A drawer with a UV lamp box runs on two ball slides; each slide needs a support on the cabinet floor. x is outward from the centre line, y back from the front, z up from the bench.
- Floor at z = 18.7, with M4 studs at x = 175, y = 60 and 230.
- The slide is 12.7 thick. Its back lies at x = 186.7, with M4 screws at y = 35 and 255, z = 81.
- The slides' spacing must be adjustable to the drawer.
- The drawer's underside passes at z = 33.
- A foot's nut, 8 wide and 2 high, stands on the floor at x = 172, y = 20.
- The cabinet wall's inside is at x = 201.8. On the left, a hinge strip and a cable occupy the space beside it up to y = 48.
- With 30 N on one corner, the open drawer presses the front screw down with about 95 N and lifts the rear one with about 43 N.
- One design for left and right, 500 a year.

The slide must hang 62 mm above the floor, with its back 15 mm from the wall. A Z-shaped bracket does this in one piece: 1.5 mm DC01 steel, laser cut, bent twice and powder coated.

The foot turns inward, under the slide. The drawer's load therefore falls over the foot and does not tip the upright web. The foot is 220 mm long, so it ends below the two slide screws and stays 11 mm clear of the nut at y = 20.

Two slots, 6 x 4.5 mm, let the carrier shift on its studs to set the spacing: 1 mm inward, or 0.6 mm outward until it meets the wall. Holes of 5.4 mm in the web take pressed-in M4 nuts.

The top edge is turned outward to stiffen the web, and ends 0.6 mm from the wall. This flange runs only from y = 51 to 239. At full length it would hit the cable and hinge strip. Both ends are alike, so the same part turned round fits the other side.

The model, in OpenSCAD:

```openscad
// Slide carrier. Carries a slide; its top flange stops short of the hinge strip and the cable.
// The origin is on the floor, at the slide's back and halfway along: x = 186.7, y = 145, z = 18.7 in the cabinet.

$fn = 96;
eps = 0.01;

sheet = 1.2;
plate = 1.5;
clinch4 = 5.4;
clear4 = 4.5;
bottom = 16;
floor = bottom + sheet + plate;
box_half = 174;
slide_z = 81;
slide_t = 12.7;
rail_holes = [-110, 110];
carrier_studs = [-85, 85];
stud_x = 175;

top = slide_z + 24 - floor;

function arc(centre, r, from, to, steps = $fn / 4) =
    [for (i = [0 : steps])
        let (a = from + (to - from) * i / steps)
        centre + r * [cos(a), sin(a)]];

// The section of the bent sheet; inside radius plate.
module section() {
    low = [-plate, 2 * plate];
    high = [2 * plate, top - 2 * plate];
    polygon(concat(
        [[-21, 0]],
        arc(low, 2 * plate, -90, 0),
        arc(high, plate, 180, 90),
        [[14.5, top - plate], [14.5, top]],
        arc(high, 2 * plate, 90, 180),
        arc(low, plate, 0, -90),
        [[-21, plate]]
    ));
}

module slot(length, width) {
    hull()
        for (x = [-1, 1] * (length - width) / 2)
            translate([x, 0]) circle(d = width);
}

module block(length, width, z0, z1, places = [[0, 0]]) {
    for (p = places)
        translate([p[0] - length / 2, p[1] - width / 2, z0])
            cube([length, width, z1 - z0]);
}

module carrier() {
    difference() {
        rotate([90, 0, 0])
            linear_extrude(height = 2 * 139, center = true) section();

        block(50, 30, -eps, 2 * plate, [[0, -125], [0, 125]]);

        // to set the slides' spacing
        for (y = carrier_studs)
            translate([stud_x - box_half - slide_t, y, -eps])
                linear_extrude(height = plate + 2 * eps)
                    slot(clear4 + 1.5, clear4);

        for (y = rail_holes)
            translate([0, y, slide_z - floor])
                rotate([90, 0, 90])
                    cylinder(d = clinch4, h = 4, center = true);

        block(20, 90, top - 2 * plate, top + plate, [[8, -139], [8, 139]]);
    }
}

carrier();
```
